Under a plate at the top of a barber pole, this part holds a 0.7 N lamp still and guides the drum turning round it at 50 rpm, dry and all day. Depths run from the plate: an M10 hollow bolt with a nut 16 mm across flats comes down the axis with two wires, the drum's hub (48.5 mm bore) runs between 7 and 15 mm and may rise 1 to 3 mm, a socket 25 mm across with two sprung 4 mm lugs at 38.5 mm fills 33.5 to 43.5 mm, and the lamp's cap, 25.8 mm across, the next 15 mm. The shop changes the lamp with a screwdriver after lifting everything below the hub out through its bore; 10,000 a year.

A bearing that is never oiled suggests acetal. The journal is 48 mm across, tapering to 47.7 mm, from depth 5 to 16 mm. The 53 mm shoulder above it stops the hub after 2 mm. A cone below leads the hub on, and a hollow behind the journal keeps its wall at 2 mm.

Lower down, a slit tube grips the lamp's cap. Its bore is 25.8 mm at the seat and opens to 26.1 mm with draft. An M3 screw through two ears narrows the 3.5 mm slit and takes up that difference. At 50 N in the screw, the grip is about 2π × 50 × 0.2 = 63 N, against a lamp of 0.7 N. The ears stay within 23.5 mm of the axis, so they pass the hub.

A hexagon holds the bolt's nut, and its rim backs the socket, whose lugs snap into two 4.2 mm holes. The sleeve is injection moulded, parted at its rim so the journal has no seam, and the cross holes are drilled.

The model, in CadQuery:

```python
"""Lamp sleeve. A slit clamp, done up finger tight on the lamp's G13 cap; the socket's lugs snap into two holes behind it.
Drawn upside down: z is the depth below the plate."""

import cadquery as cq
from math import cos, radians, tan

HEIGHT = 690
EXPOSED = 358  # visible length of the pole's clear tube
DRAFT = 0.6
SLOPE = tan(radians(DRAFT))
M3_CLEAR = 3.4
M10_CLEAR = 10.5
PARTING = 45
LEAD_IN = 0.8
JOURNAL_D = 48
LAMP_L, LAMP_D, CAP_D, CAP_L = 361, 26, 25.8, 15
SOCKET_H = 10
LUG_HOLE = 4.2
SLEEVE_WALL, SLEEVE_RIM_R, SLEEVE_SHOULDER, JOURNAL_END, SLEEVE_FLOOR = 2, 26.5, 5, 16, 24
SLIT, EAR_T, EAR_Y, CLAMP_Y = 3.5, 2.2, 22.5, 18.5
LAMP_NUT_FLATS = 16
UPPER_MOUTH = (HEIGHT + EXPOSED) / 2
SLEEVE_Z = UPPER_MOUTH + PARTING
LAMP_Z = (HEIGHT - LAMP_L) / 2
LAMP_SEAT = SLEEVE_Z - LAMP_Z - LAMP_L
LUG_DEPTH, CLAMP_DEPTH = LAMP_SEAT - SOCKET_H / 2, LAMP_SEAT + CAP_L / 2


def sleeve_room():
    """The hollow behind the journal, round the boss for the hollow bolt."""
    rim, journal, boss = SLEEVE_RIM_R - SLEEVE_WALL, JOURNAL_D / 2 - SLEEVE_WALL, M10_CLEAR / 2 + SLEEVE_WALL
    step, floor = SLEEVE_SHOULDER - SLEEVE_WALL, SLEEVE_FLOOR - SLEEVE_WALL - 0.5
    return (
        cq.Workplane("XZ")
        .polyline([(boss, 0), (rim, 0), (rim - 0.1, step), (journal, step), (journal - 0.2, JOURNAL_END - 1),
                   (LAMP_D / 2 + SLEEVE_WALL, floor), (boss + 0.3, floor)])
        .close()
        .revolve()
    )


def sleeve_moulding():
    journal, bore, end = JOURNAL_D / 2, CAP_D / 2, LAMP_SEAT + CAP_L

    # Two ears for the clamp screw
    ear_h = end - JOURNAL_END
    spread = 2 * ear_h * SLOPE
    ears = (
        cq.Workplane("XY", origin=(0, 0, JOURNAL_END))
        .center(0, (LAMP_D / 2 + EAR_Y) / 2)
        .rarray(SLIT + EAR_T, 1, 2, 1)
        .rect(EAR_T + spread, EAR_Y - LAMP_D / 2 + spread)
        .extrude(ear_h, taper=DRAFT)
        .faces(">Z").edges(">Y").chamfer(3)
    )

    # Shoulder and journal for the drum's hub, a cone that leads it on, and the slit tube for socket and lamp cap
    body = (
        cq.Workplane("XZ")
        .polyline([(0, 0), (SLEEVE_RIM_R, 0), (SLEEVE_RIM_R - 0.1, SLEEVE_SHOULDER), (journal, SLEEVE_SHOULDER), (journal - 0.15, JOURNAL_END),
                   (bore + SLEEVE_WALL + 0.6, SLEEVE_FLOOR + 1), (bore + SLEEVE_WALL + 0.2, end), (0, end)])
        .close()
        .revolve()
    )
    slit = (
        cq.Workplane("XY", origin=(0, 0, end))
        .center(0, CLAMP_Y / 2)
        .rect(SLIT, CLAMP_Y)
        .extrude(SLEEVE_FLOOR + 2 - end, taper=DRAFT)
    )

    # The bore fits the cap at its seat; the screw draws the mouth in
    hollow = (
        cq.Workplane("XZ")
        .polyline([(0, 0), (M10_CLEAR / 2, 0), (M10_CLEAR / 2 + SLEEVE_FLOOR * SLOPE, SLEEVE_FLOOR), (bore - (LAMP_SEAT - SLEEVE_FLOOR) * SLOPE, SLEEVE_FLOOR),
                   (bore + (CAP_L - LEAD_IN) * SLOPE, end - LEAD_IN), (bore + LEAD_IN, end), (0, end)])
        .close()
        .revolve()
    )

    # A hexagon holds the nut, and its rim backs the socket
    rim_h = LAMP_SEAT - SOCKET_H - SLEEVE_FLOOR
    across_corners = 1 / cos(radians(30))
    pocket = (
        cq.Workplane("XY", origin=(0, 0, SLEEVE_FLOOR + rim_h))
        .polygon(6, (LAMP_NUT_FLATS + 0.2 + 2 * rim_h * SLOPE) * across_corners)
        .extrude(-rim_h, taper=DRAFT)
    )
    nut_rim = (
        cq.Workplane("XY", origin=(0, 0, SLEEVE_FLOOR))
        .polygon(6, (LAMP_NUT_FLATS + 3.4) * across_corners)
        .extrude(rim_h, taper=DRAFT)
        .cut(pocket)
    )

    return ears.union(body).cut(slit).cut(hollow).union(nut_rim).cut(sleeve_room())


side_holes = (
    cq.Workplane("YZ")
    .moveTo(0, LUG_DEPTH).circle(LUG_HOLE / 2)
    .moveTo(CLAMP_Y, CLAMP_DEPTH).circle(M3_CLEAR / 2)
    .extrude(JOURNAL_D / 2, both=True)
)

result = sleeve_moulding().cut(side_holes)
```
